On the near end of a model's worm case, a round boss 2.9 mm across has a blind hole in its face, 1.6 mm across at the mouth and 3.2 mm deep, in the boss's centre. Please design the cover that closes it and passes for the end cap of the drive.

The worm case is painted metal at 1:50 scale, and the cover sits in plain view beside it. It carries no working load, but fingers brush it whenever the model is posed, and it must not drop off or look crooked. It never has to come off again. The model lives in heated rooms and cabinets. Quantity: 3,000 a year, one for each model.

A cover in plain view should take paint like the metal beside it, so this is a small zinc die casting, painted black.

The disc is 2.9 mm across at its foot, flush with the boss, and 0.6 thick. Its side leans in by 2 degrees to leave the die, and its outer edge is rounded by 0.25, so fingers slide over it.

A peg 1.4 across and 1.4 long centres the disc. It leaves 0.1 all round at the hole's mouth for glue, and the hole is deep enough that the peg cannot bottom and hold the disc off its seat. A 0.2 chamfer starts the peg in the hole. The die parts under the disc, and the gate is on the rim. The peg has to leave its half of the die too, and a straight side, with no draft at all, could drag. So the peg's side leans in by 1 degree, from 1.4 across at the disc to 1.35 at its end.

The model, in OpenSCAD:

```openscad
// Motor cover.

$fn = 96;

DRAFT = 1;  // degrees; the disc's side leans by twice this
EDGE = 0.25;
LEAD_IN = 0.1;  // the chamfer on the peg's end is twice this
COVER_D = 2.9;
COVER_H = 0.6;
COVER_PEG = [1.4, 1.35, 1.4];  // across at the disc, across at its end, long: 1 degree of draft

EDGE_STEPS = 24;

// Half section of the disc, its top edge rounded tangent to the leaning side
module disc_profile() {
    lean = 2 * DRAFT;
    edge_z = COVER_H - EDGE;
    edge_x = COVER_D / 2 - edge_z * tan(lean) - EDGE / cos(lean);

    polygon(concat(
        [[0, 0], [COVER_D / 2, 0]],
        [for (i = [0 : EDGE_STEPS])
            let (a = lean + (90 - lean) * i / EDGE_STEPS)
            [edge_x + EDGE * cos(a), edge_z + EDGE * sin(a)]],
        [[0, COVER_H]]
    ));
}

// Half section of the peg, running up into the disc by eps
module peg_profile() {
    eps = 0.01;
    chamfer = 2 * LEAD_IN;
    slope = (COVER_PEG[0] - COVER_PEG[1]) / 2 / COVER_PEG[2];

    polygon([
        [0, -COVER_PEG[2]],
        [COVER_PEG[1] / 2 - chamfer, -COVER_PEG[2]],
        [COVER_PEG[1] / 2 + chamfer * slope, chamfer - COVER_PEG[2]],
        [COVER_PEG[0] / 2, 0],
        [COVER_PEG[0] / 2, eps],
        [0, eps]
    ]);
}

rotate_extrude() {
    disc_profile();
    peg_profile();
}
```
